The palm or thumb pushes on this part to work a hand-held burger press. Datum: the upper end of the plunger rod, on its axis.

- The rod's end is a ring from 8 to 9.4 mm diameter at height 0, and takes the push.
- A bought stainless M6 stud, 10 mm long with a 7.5 mm flange, belongs to this part. It points down on the axis and screws into the rod.
- A coil spring, 12.5 mm outside, presses up on the underside at height 0 with 3.4 to 21 N.
- Push: 200 N spread over the top, without lasting bend.
- Room: at the end of the stroke a finger plate is 17 mm below the datum. The top may rise 15 mm above it.
- No sharp edges for the palm; must rinse clean in a dishwasher.
- Yearly need: 50,000.

A palm wants a broad, smooth top, and the rod, spring and stud want a flat underside. A shallow shell gives both with little metal, so I draw it once from 1.2 mm 304 strip, then trim and polish it. A solid knob would need far more steel and turning.

It is 42 mm across the mouth as trimmed, 41.8 mm once the edge is rounded, and 5.5 mm high. Treated as a flat plate on the outer edge of the rod's ring, the moment is 200/4π × (1.3 ln(21/4.7) − 0.475 × (1 − (4.7/21)²)) = 24 N·mm/mm, or 99 MPa in 1.2 mm sheet. At 1 mm it would be about 143 MPa, still below the yield of some 205 MPa; I keep 1.2 mm for its margin of two.

The 4.5 mm outer shoulder radius is kind to the hand and is over three thicknesses, which suits drawing. The skirt opens 15° a side toward the mouth, so the shell comes off the punch freely. It hangs only 4.3 mm below the rod's end, well clear of the finger plate. Trimming leaves the mouth with two sharp edges, the outer one a 75° corner that the hand can reach, so I round both to 0.4 mm before polishing. The middle stays flat for the stud, which capacitor discharge welding fixes without a hole through the top.

The part in CadQuery (millimetres):

```python
"""Cap. Z = 0 is the mouth; the datum, the rod's end, is at Z = 4.3 on the axis."""

from math import radians, tan
import cadquery as cq

CAP_D = 42
CAP_H = 5.5
CAP_R = 4.5
CAP_FLARE = 15  # degrees
CAP_T = 1.2  # a hollow shell
CAP_MOUTH_R = 0.4  # both edges of the mouth, rounded for the hand after trimming

cap = (
    cq.Workplane("XZ")
    .polyline(
        [
            (0, 0),
            (CAP_D / 2, 0),
            (CAP_D / 2 - CAP_H * tan(radians(CAP_FLARE)), CAP_H),
            (0, CAP_H),
        ]
    )
    .close()
    .revolve(360, (0, 0), (0, 1))
    .edges(">Z")
    .fillet(CAP_R)
    .faces("<Z")
    .shell(-CAP_T)
    .faces("<Z")
    .edges()
    .fillet(CAP_MOUTH_R)
)

result = cap
```
